We need the bulkhead between a servo motor's winding and its brake. Take its front face as z = 0, z rearward, angles anticlockwise from the horizontal as seen from the rear. Its outline is that of the motor's body: a cross 80 across with arms 52 wide, on a circle of 79.8, which leaves the corners free for the heads of the motor's mounting screws.

In front is a resin ring with a 64 bore, potted up to z = -2.7, with an O-ring in its rear face that this plate must close; live contact tags stand at the top, 3.1 to 8.7 right of the axis and 24.2 to 27 above it as seen from the rear, up to z = -0.5. Behind are:

- the brake magnet, 66 across, on three M3 screws (59 circle, at 15°), with its leads at 75°;
- the brake housing from z = 8.5, bore 70, on four M3 screws (76.5 circle, at 67°), sealed against jets.

Four M4 tie screws (84 circle, at 30°) end here; their 7 mm heads, 4 high on 0.5 washers, must stay below z = 8.5. A 4 mm pin passes at 240° on that circle. The shaft is 24 across. An M3 earth screw with its lug, 2.9 high in all, needs a place. The brake's reaction is 3.8 N m. Yearly need: 20,000.

Two spigots, a brake seat and screw pockets on one thin plate call for a die casting; A380 also carries the earth connection. The registers and the seat are turned.

The web is 3 thick, from its cast front at z = -0.5 to z = 2.5, with a 26 mm hole, 1 mm clear of the shaft. Three pads raise the brake to z = 6. The 3.5 mm underneath takes the earth lug and the brake's leads, which come through a 9 × 13 window at 75°. The contact tags end level with the web's cast front, but in front of this window: their farthest corner is 8.7 cos 75° + 27 sin 75° = 28.3 out along its middle line, and the window reaches 29.5, so 1.2 mm stays clear. The pads run on into the front spigot, so the M3 threads get 8.2 mm of metal.

The front spigot is 2.2 high and stops 0.5 short of the potting. It is cut away over 30 mm at the top, to keep metal off the contacts. Straight sides would drag in the die, so this spigot and the pads' ends in it are cast with 2° of draft toward the tip. That takes 0.06 mm off each side there, and leaves 0.46 mm on the spigot's outside for turning. The rear spigot is 69.96 outside and 66 inside, with 1.25 mm left under its O-ring groove.

Corner notches 5 deep sink the tie screws' heads 0.5 below the rear face.

The model, in build123d:

```python
"""Middle plate."""

from functools import cache
from math import cos, radians, sin
from build123d import *

SIDE, ARM, ARM_R, ROOT_R = 80, 52, 2.5, 4  # a cross on a circle, which clears the heads of the mounting screws
PLATE_L = 8.5
SCREW_PCD, TIE_ANGLE, COVER_ANGLE = 84, 30, 60
NOTCH_R = 4
TIE_NOTCH = 5
CAST_DRAFT = 1
CORE_DRAFT = 2
STOCK = 0.5
LEAD_IN = 0.5
FIT = 0.04
M4_CLEAR = 4.5
CAST_R = 0.6
GLAND_W = 1.5
GLAND_DEPTH = 0.75
SPIGOT_L = 4
DOWEL_D = 4
LUG_D = 7
BAND_REGISTER_D = 64
WEB_T, WEB_BORE, PLATE_ROOM_D, REGISTER_D, WINDOW, WINDOW_R = 2.5, 26, 65, 70, (9, 13), 25
PLATE_SPIGOT, PLATE_SPIGOT_BORE, SPIGOT_GAP, BRAKE_SEAT = 2.2, 59, 30, 6  # the front spigot's cast tip stays clear of the resin ring's floor and the potting
BRAKE_ANGLE = 75
EARTH_R = 20
EARTH_ANGLE = 140
HOUSING_PCD = 76.5
HOUSING_ANGLE = 67
BRAKE_D = 66
BRAKE_PCD = 59


def polar(radius, angle):
    return radius * cos(radians(angle)), radius * sin(radians(angle))


def circle_of(pcd, count, start):
    return [polar(pcd / 2, start + k * 360 / count) for k in range(count)]


TIE_HOLES = circle_of(SCREW_PCD, 4, TIE_ANGLE)
COVER_HOLES = circle_of(SCREW_PCD, 4, COVER_ANGLE)
HOUSING_HOLES = circle_of(HOUSING_PCD, 4, HOUSING_ANGLE)
DOWEL_AT = COVER_HOLES[2]
SPACER_HOLES = circle_of(BRAKE_PCD, 3, BRAKE_ANGLE + 60)
EARTH_HOLE = polar(EARTH_R, EARTH_ANGLE)


def section(*points):
    """Half of a round piece's section, as (radius, z)."""
    with BuildSketch(Plane.XZ) as sketch:
        Polygon(*points, align=None)
    return sketch.sketch


def outline(z=0, inset=0):
    """The body's cross-section."""
    side, arm = SIDE - 2 * inset, ARM - 2 * inset
    with BuildSketch(Plane.XY.offset(z)) as sketch:
        Rectangle(side, arm)
        Rectangle(arm, side)
        Circle(side / 2 - 0.1)
        fillet([v for v in sketch.vertices() if max(abs(v.X), abs(v.Y)) < side / 2 - 1], ROOT_R + inset)
        fillet([v for v in sketch.vertices() if max(abs(v.X), abs(v.Y)) > side / 2 - 0.01], max(ARM_R - inset, 0.8))
    return sketch.sketch


def drafted(z, length, angle, inset=0):
    """A length of body that narrows toward the rear."""
    with BuildPart() as body:
        extrude(outline(z, inset), length)
        draft(body.faces() - body.faces().filter_by(Plane.XY), Plane.XY.offset(z), angle)
    return body.part


def notches(z, holes, radius):
    """Room for screw heads, open to the two outer faces of each arm's corner."""
    reach = 20
    with BuildSketch(Plane.XY.offset(z)) as sketch:
        for x, y in holes:
            with Locations((x + (reach / 2 - radius) * x / abs(x), y + (reach / 2 - radius) * y / abs(y))):
                RectangleRounded(reach, reach, radius)
    return sketch.sketch


def discs(z, places, diameter):
    with BuildSketch(Plane.XY.offset(z)) as sketch:
        with Locations(*places):
            Circle(diameter / 2)
    return sketch.sketch


def ring(outer, bore, z=0):
    with BuildSketch(Plane.XY.offset(z)) as sketch:
        Circle(outer / 2)
        Circle(bore / 2, mode=Mode.SUBTRACT)
    return sketch.sketch


def rims(part, *places):
    """The circular edges about the axis at these (radius, z)."""
    circles = [e for e in part.edges().filter_by(GeomType.CIRCLE) if abs(e.arc_center.X) + abs(e.arc_center.Y) < 0.01]
    return [e for r, z in places for e in circles if abs(e.radius - r) < 0.3 and abs(e.arc_center.Z - z) < 0.01]


def spigot(d, z):
    """The outside of a spigot with its O-ring groove, from its tip to its root at z."""
    r, tip, gland = (d - FIT) / 2, z + SPIGOT_L, z + (SPIGOT_L - GLAND_W) / 2
    floor = d / 2 - GLAND_DEPTH
    return [(r - LEAD_IN, tip), (r, tip - LEAD_IN), (r, gland + GLAND_W), (floor, gland + GLAND_W), (floor, gland), (r, gland), (r, z)]


@cache
def plate_casting():
    top, room_r, spigot_d = PLATE_L + SPIGOT_L, PLATE_ROOM_D / 2, BAND_REGISTER_D + 2 * STOCK
    with BuildPart() as casting:
        add(drafted(-STOCK, PLATE_L + 2 * STOCK, CAST_DRAFT))
        extrude(discs(PLATE_L + STOCK, [(0, 0)], REGISTER_D + 2 * STOCK), SPIGOT_L - STOCK, taper=CORE_DRAFT)
        extrude(discs(top, [(0, 0)], 2 * room_r), WEB_T - top, taper=CORE_DRAFT, mode=Mode.SUBTRACT)
        fillet(casting.edges().filter_by_position(Axis.Z, WEB_T - 0.01, WEB_T + 0.01), 1.5)
        fillet(rims(casting, (REGISTER_D / 2 + STOCK, PLATE_L + STOCK)), CAST_R)
        # Three pads lift the brake over the leads and the earth screw
        extrude(discs(BRAKE_SEAT + STOCK, SPACER_HOLES, LUG_D), WEB_T - BRAKE_SEAT - STOCK, taper=-CORE_DRAFT)
        # The front spigot stops short of the contacts at the top on both sides
        with BuildSketch(Plane.XY.offset(-STOCK)) as front:
            add(ring(spigot_d, PLATE_SPIGOT_BORE))
            with Locations(*SPACER_HOLES):
                Circle(LUG_D / 2)
            Circle(spigot_d / 2, mode=Mode.INTERSECT)
            Rectangle(SPIGOT_GAP, SIDE, align=(Align.CENTER, Align.MIN), mode=Mode.SUBTRACT)
            fillet([v for v in front.vertices() if Vector(v.X, v.Y).length < spigot_d / 2 - 1], 0.8)
        extrude(amount=STOCK - PLATE_SPIGOT, taper=CORE_DRAFT)
        extrude(discs(-STOCK, [EARTH_HOLE], LUG_D), STOCK - PLATE_SPIGOT, taper=CORE_DRAFT)
        extrude(notches(PLATE_L - TIE_NOTCH, TIE_HOLES, NOTCH_R), TIE_NOTCH + STOCK, taper=-CORE_DRAFT, mode=Mode.SUBTRACT)
        # The shaft passes the web, and so do the leads for brake and earth
        with BuildSketch(Plane.XY.offset(-STOCK)):
            Circle(WEB_BORE / 2)
            with PolarLocations(WINDOW_R, 1, BRAKE_ANGLE):
                RectangleRounded(*WINDOW, 2)
        extrude(amount=WEB_T + STOCK + CAST_R, taper=-2 * CORE_DRAFT, mode=Mode.SUBTRACT)
    return casting.part


r, seat_r, top = (BAND_REGISTER_D - FIT) / 2, BRAKE_D / 2, PLATE_L + SPIGOT_L
with BuildPart() as plate:
    add(plate_casting())
    revolve(section((r - LEAD_IN, -PLATE_SPIGOT), (r, LEAD_IN - PLATE_SPIGOT), (r, 0), (SIDE, 0), (SIDE, -PLATE_SPIGOT)), Axis.Z, mode=Mode.SUBTRACT)
    revolve(section(*spigot(REGISTER_D, PLATE_L), (SIDE, PLATE_L), (SIDE, top)), Axis.Z, mode=Mode.SUBTRACT)
    revolve(section((0, BRAKE_SEAT), (seat_r, BRAKE_SEAT), (seat_r, top - LEAD_IN), (seat_r + LEAD_IN, top), (0, top)), Axis.Z, mode=Mode.SUBTRACT)
    extrude(discs(0, TIE_HOLES, M4_CLEAR), PLATE_L, mode=Mode.SUBTRACT)
    extrude(discs(0, [DOWEL_AT], DOWEL_D), PLATE_L, mode=Mode.SUBTRACT)
    extrude(discs(-PLATE_SPIGOT, [*HOUSING_HOLES, *SPACER_HOLES, EARTH_HOLE], 3), PLATE_L + PLATE_SPIGOT, mode=Mode.SUBTRACT)

result = plate.part
```
